A knob block is screwed to the end of a slide's bed, and a thin closure is needed between them to cover the ends of the two guide bars.

Datum: bed surface at mid width, looking at the bed's end from outside. The bars reach ±18.8 mm across and 8.6 mm up, and end 0.5 mm inside the bed's end. The block is 38 mm wide and runs from 5 mm below the datum to 13.1 mm above. Its two M2.5 screws pass at ±10.2 mm, 1.7 mm below. A lead screw with a 6 mm shank turns 6 mm to the left and 4.6 mm up. The block holds the screw endwise. The screw's 7.5 mm collar runs outside the closure in a recess in the block, its near face 0.3 mm in from the block's face toward the bed, and must stay free. The screw's stops, which end the slide's travel, are laid out for that near face 1.21 mm from the bed's end.

The closure is clamped by the block's screws and lies in the load path of the drive. Clean-room air, wiped with isopropanol; 600 a year.

The part is a spacer as much as a cover, so it has to be flat and of even thickness. I cut it by laser from 304 stainless sheet and tumble it. Stainless needs no coating in a clamped joint.

The screw's layout sets the thickness. The collar is to run 1.21 mm from the bed and sits 0.3 mm inside the block's face, which leaves 0.91 mm for the sheet. The collar keeps its 0.3 mm of air with any sheet, since block and screw move out together, but another thickness shifts both ends of the travel by the difference. The outline is 37.6 mm wide, flush with the bars' grooved faces, and goes from 4.4 mm below the bed surface to the bars' tops at 8.6 mm. That stays within the block's own face, and the lower strip gives the screws metal to clamp on.

There are two 2.9 mm holes for the M2.5 screws. The 6.6 mm hole clears the 6 mm shank by 0.3 mm all round. It is smaller than the collar, so the plate goes on over the screw's tip.

CAD program (FreeCAD, mm):

```python
"""Block plate, drawn flat from the datum: x to the right and y up, seen from outside, and z out from the bed's end.

The slide's y and z below become -x and y here.
"""

import FreeCAD as App
import Part
from FreeCAD import Vector

GAP = 0.6  # between a bed and its carriage; the inner ways stand on a pad of this height
BED_PLATE_T, BED_PLATE_DROP = 0.91, 4.4
SHANK_D = 6
BLOCK_SCREW_PITCH = 20.4
NUT_CLEAR = 0.3
SCREWS = {2: (0.4, 2.4, 4.2, 3.8, 1.5), 2.5: (0.45, 2.9, 5, 4.5, 2), 3: (0.5, 3.4, 6, 5.5, 2.5), 4: (0.7, 4.5, 7.5, 7, 3)}
SIDES = (-1, 1)

# The cross-section of a slide: y across it, z up from its bed.
way_face = 18.8  # the grooved face of the inner ways
way_h = 8
lead_y = 6
lead_z = 4.6
block_screw = (BLOCK_SCREW_PITCH / 2, -1.7)
way_top = GAP + way_h


def pair(across, up):
    return [Vector(side * across, up, 0) for side in SIDES]


pierced = True

plate = Part.makeBox(2 * way_face, way_top + BED_PLATE_DROP, BED_PLATE_T, Vector(-way_face, -BED_PLATE_DROP, 0))
holes = [Part.makeCylinder(SCREWS[2.5][1] / 2, BED_PLATE_T, p) for p in pair(*block_screw)]
if pierced:
    holes.append(Part.makeCylinder(SHANK_D / 2 + NUT_CLEAR, BED_PLATE_T, Vector(-lead_y, lead_z, 0)))

result = plate.cut(holes)
Part.show(result)
```
